This is the first gear of an oil-bathed spur train that tilts a robot's wrist. It sits on the output shaft of a bought gearbox.

Datum: the shaft's shoulder.
- Shaft 16 mm in diameter and 21.5 mm long, with a 5 mm wide key standing 2 mm over the shaft, and an M5 thread in its end.
- The mating wheel has 54 teeth, module 1.5, 20° pressure angle. Its centre is 57 mm away and its teeth lie 6.5 to 20.5 mm from the shoulder.
- Torque 8 N m in steady work and 18 N m at peak, in both directions, at up to 815 rpm.
- Backlash in the mesh 0.08 mm, shared equally by the two gears.
- It must not creep along the shaft.
- 1,000 a year.

A centre distance of 57 mm with a 54-tooth wheel leaves 22 teeth. At peak the tooth force is 18 / 0.0165 = 1.09 kN. Over the 14 mm of shared width, 1,090 / (14 × 1.5 × 0.33) gives about 157 MPa. Reversing load and constant rolling contact call for a hard surface over a tough core, so I take 16MnCr5, turned, broached, hobbed, case-hardened and ground in the bore and on the flanks.

The pinion is a plain cylinder, 36 mm over the tips and 22 mm long, with teeth over its full length. That covers the wheel with 1.5 mm to spare at the outer end. It is also 0.5 mm longer than the shaft, so an end screw and washer clamp it against the shoulder.

The keyway leaves 4 mm of metal under the tooth roots. Each tooth is thinned by 0.04 mm, half the backlash.

CAD program (CadQuery, mm):

```python
"""Wrist pinion."""

import math
import cadquery as cq

LEAD_IN = 0.5
BACKLASH = 0.04  # mm off each tooth
WRIST_MODULE, WRIST_PINION, PINION_LENGTH = 1.5, 22, 22
HEAD_SHAFT = 16
KEYS = {14: (5, 2), 16: (5, 2), 19: (6, 2.5), 20: (6, 2.5), 24: (8, 3)}  # DIN 6885: width, height over the shaft


def polar(r, angle):
    return r * math.cos(math.radians(angle)), r * math.sin(math.radians(angle))


def evenly(count, first=0):
    return [first + 360 * k / count for k in range(count)]


def gear_outline(module, teeth):
    """Involute teeth of 20 degrees; the first is centred on +x."""
    pitch_r = module * teeth / 2
    base_r, root_r, tip_r = pitch_r * math.cos(math.radians(20)), pitch_r - 1.25 * module, pitch_r + 1.1 * module

    def involute(r):
        angle = math.acos(min(base_r / r, 1))
        return math.tan(angle) - angle

    def half_tooth(r):
        return math.degrees((math.pi / 2 - BACKLASH / module) / teeth + involute(pitch_r) - involute(r))

    foot_r = max(base_r, root_r)
    radii = [root_r] + [foot_r + (tip_r - foot_r) * (k / 6) ** 1.5 for k in range(base_r <= root_r, 7)]

    sketch = cq.Workplane("XY")
    for k, angle in enumerate(evenly(teeth)):
        rising, falling = ([polar(r, angle + side * half_tooth(r)) for r in radii] for side in (-1, 1))
        sketch = sketch.lineTo(*rising[0]) if k else sketch.moveTo(*rising[0])
        sketch = (
            sketch.spline(rising[1:], includeCurrent=True)
            .lineTo(*falling[-1])
            .spline(falling[-2::-1], includeCurrent=True)
        )
    return sketch.close()


def keyway_depth(d):
    return d / 2 + KEYS[d][1] + 0.3


tip = WRIST_MODULE * (WRIST_PINION + 2) / 2

blank = (
    cq.Workplane("XY")
    .circle(tip)
    .circle(HEAD_SHAFT / 2)
    .extrude(PINION_LENGTH)
    .faces("<Z or >Z")
    .edges()
    .chamfer(LEAD_IN)
)

teeth = gear_outline(WRIST_MODULE, WRIST_PINION).extrude(PINION_LENGTH)

keyway = cq.Workplane("XY").box(
    keyway_depth(HEAD_SHAFT), KEYS[HEAD_SHAFT][0], PINION_LENGTH, centered=(False, True, False)
)

result = blank.intersect(teeth).cut(keyway)
```
